Eight of these act as end stops in each bottle filler: an M5 button screw with a 9.5 mm head holds each one on the face of a slotted guide, over the slot, which is 9.2 mm wide at that face, and the edge of a moving 3 mm plate strikes its side between 3.5 and 6.5 mm above that face, with up to 310 N if a drive stalls against it. A ninth fills the 5 mm gap between a mounting plate and the 7 mm wide end face of an idler's inner race, on an M5 bolt. With 60 machines a year that makes 540, in a room where alcohol may splash.

One plain tube can do both jobs, so it is turned from 6061 bar. The idler's gap sets the length at 5 mm. As a stop, that length overlaps the striking plate by 1.5 mm, of which the 0.3 mm chamfer leaves 1.2 mm of contact.

The outside is 14 mm, well over the 9.5 mm screw head, so the plate meets the sleeve and not the head. The bore is 5.3 mm, a close fit on M5, so the sleeve can shift by only 0.15 mm on its screw.

It is the slot that asks for so much. A 10 mm sleeve would still cover the screw head, but its chamfer would leave an end face of 9.4 mm over the 9.2 mm slot, so only 0.1 mm would bear on each side: the screw would crush that edge, and a shift of 0.15 mm would let one side drop into the slot. At 14 mm the end face is 13.4 mm, which gives 2.1 mm to bear on each side. The designer of the guides is asked to set the eight stops 2 mm further out than for a 10 mm sleeve, to keep the travel. At the idler the sleeve stays 0.5 mm clear of the turning flange, since the inner race stands out by that much.

A stall at 310 N on so short a line will dent the aluminium. That happens only in a fault, and the sleeve can then be turned on its screw to show a fresh side. Both ends are chamfered alike, so it fits either way round.

The model, in CadQuery:

```python
"""Sleeve."""

import cadquery as cq

BORE = {4: 4.3, 5: 5.3}  # ISO 273 fine, by thread
SLEEVE_D, SLEEVE, SPACER_CHAMFER = 14, 5, 0.3  # wide enough to bear on both sides of the guide's 9.2 slot

d = SLEEVE_D
bore = BORE[5]
length = SLEEVE

spacer = (
    cq.Workplane("XY")
    .circle(d / 2)
    .extrude(length)
    .edges("%CIRCLE")
    .chamfer(SPACER_CHAMFER)
    .faces(">Z")
    .workplane(origin=(0, 0, length))
    .hole(bore)
)

result = spacer
```
